If the drive of a robot's upright axis runs away, this pin has to catch the turning body. It stands upright in the cast-iron base, 243 mm from the axis.

Heights count from a 17 mm spot face, sunk 2 mm into the floor of the trough round the pin. The trough's ends stand 50 mm from the pin's axis, and 34 mm up. A 33.5 mm counterbore goes down 4 mm, and below it a 25 H7 hole runs on to 40.5 mm. An M5 hole in the middle of the spot face takes a screw and a 15 mm washer, which lies on that face. It is 21 mm from the pin's axis, on one of the two sides to which a blow can bend the pin. The body's dog strikes between 41 and 54 mm up, through a bought elastic sleeve of 24 mm bore, 33 mm outside and 16 mm long. The body's rim passes over at 57 mm; in one position a notch leaves the way up free.

Absorb 700 J once, at about 20 kN so that the reducer survives. A fitter must be able to swap the pin with the robot in place. 400 a year.

The pin has to yield, so it is turned from S355 and left soft. At 24.92 mm diameter its full plastic moment is 345 × 24.92³ / 6 = 0.89 kN m. The dog pushes 47.5 to 52.5 mm above the bend, which gives 17 to 19 kN. Taking 700 J then needs 37 to 41 mm of travel, by which the tip has sunk almost to the dog's lower edge and come close to the trough's end. But 345 MPa is only the least yield strength. As the steel hardens toward its tensile strength of 470 to 630 MPa, the push can rise toward 23 to 34 kN, more than the reducer should bear. So travel and force must both be tried on real pins before the diameter is settled.

The pin bends between the corners over and under the collar, and sharp ones could tear there. So each has a radius of 0.8 mm. The upper one still clears the washer; to clear the lower one, the base's designer is asked for a 1 mm chamfer at the mouth of the 25 H7 hole.

The shank is a slip fit in the 25 H7 hole and reaches 36 mm below a 33 × 4 mm collar. The collar fills the counterbore flush with the spot face, and the washer overlaps it by 3 mm, so the pin can't ride up. Without a press fit it comes out by hand tools: an M8 thread in its top, 14 mm deep, takes a pulling screw. But a blow toward the M5 screw leans the pin about 45 degrees over it, and no key gets in. So the base's designer is asked to move the M5 hole and its spot face a quarter turn round the pin, to the side away from the robot's axis, and to set the trough's wall there 11 mm further out, at its full thickness. In that place the screw stays free whichever way the pin bends. Until the hole is moved, the swap fails after such a blow, so this and the chamfer must be settled before the base is made.

The top ends at 55 mm, 2 mm under the rim. The sleeve is stretched over the shank and needs no groove. Blackening is enough indoors.

CAD program (FreeCAD, mm):

```python
"""Stop pin, upright along z. The spot face from which the brief counts heights lies at z = 130."""

import FreeCAD as App
import Part
from FreeCAD import Vector
import math

STOP_D = 25
STOP_MOUTH = 130
STOP_DEPTH = 40
STOP_TOP = 185
STOP_COLLAR_D = 33
STOP_COLLAR = 4
STOP_PLAY = 0.08
STOP_BLEND = 0.8  # over and under the collar, where a blow bends the pin
STOP_CHAMFER = 0.8
TAP_D = 8
TAP_PITCH = 1.25
TAP_DRILL = 6.8
TAP_DEPTH = 14


def point(r, z):
    return Vector(r, 0, z)


def turn(wire):
    """Revolves a closed half section about the z axis."""
    return Part.Face(wire).revolve(Vector(0, 0, 0), Vector(0, 0, 1), 360)


r = (STOP_D - STOP_PLAY) / 2
collar_r = STOP_COLLAR_D / 2
start = STOP_MOUTH - STOP_DEPTH
under = STOP_MOUTH - STOP_COLLAR
c = STOP_CHAMFER
b = STOP_BLEND
m = b * (1 - math.sqrt(0.5))  # from the inner corner to the middle of its blend, along r and z

lower = Part.makePolygon([
    point(r, under - b),
    point(r, start + c),
    point(r - c, start),
    point(0, start),
    point(0, STOP_TOP),
    point(r - c, STOP_TOP),
    point(r, STOP_TOP - c),
    point(r, STOP_MOUTH + b),
])
over_blend = Part.Arc(point(r, STOP_MOUTH + b), point(r + m, STOP_MOUTH + m), point(r + b, STOP_MOUTH)).toShape()
collar = Part.makePolygon([
    point(r + b, STOP_MOUTH),
    point(collar_r - c, STOP_MOUTH),
    point(collar_r, STOP_MOUTH - c),
    point(collar_r, under + c),
    point(collar_r - c, under),
    point(r + b, under),
])
under_blend = Part.Arc(point(r + b, under), point(r + m, under - m), point(r, under - b)).toShape()
pin = turn(Part.Wire(lower.Edges + [over_blend] + collar.Edges + [under_blend]))

floor = STOP_TOP - TAP_DEPTH
drilled_to = floor - 2.5 * TAP_PITCH  # the level to which the drill runs at full diameter
tip = 0.182 * TAP_DRILL
tap = turn(Part.makePolygon([
    point(0, STOP_TOP),
    point(TAP_D / 2, STOP_TOP),
    point(TAP_D / 2, floor),
    point(TAP_DRILL / 2, floor),
    point(TAP_DRILL / 2, drilled_to),
    point(0, drilled_to - tip),
    point(0, STOP_TOP),
]))

result = pin.cut(tap)
Part.show(result)
```
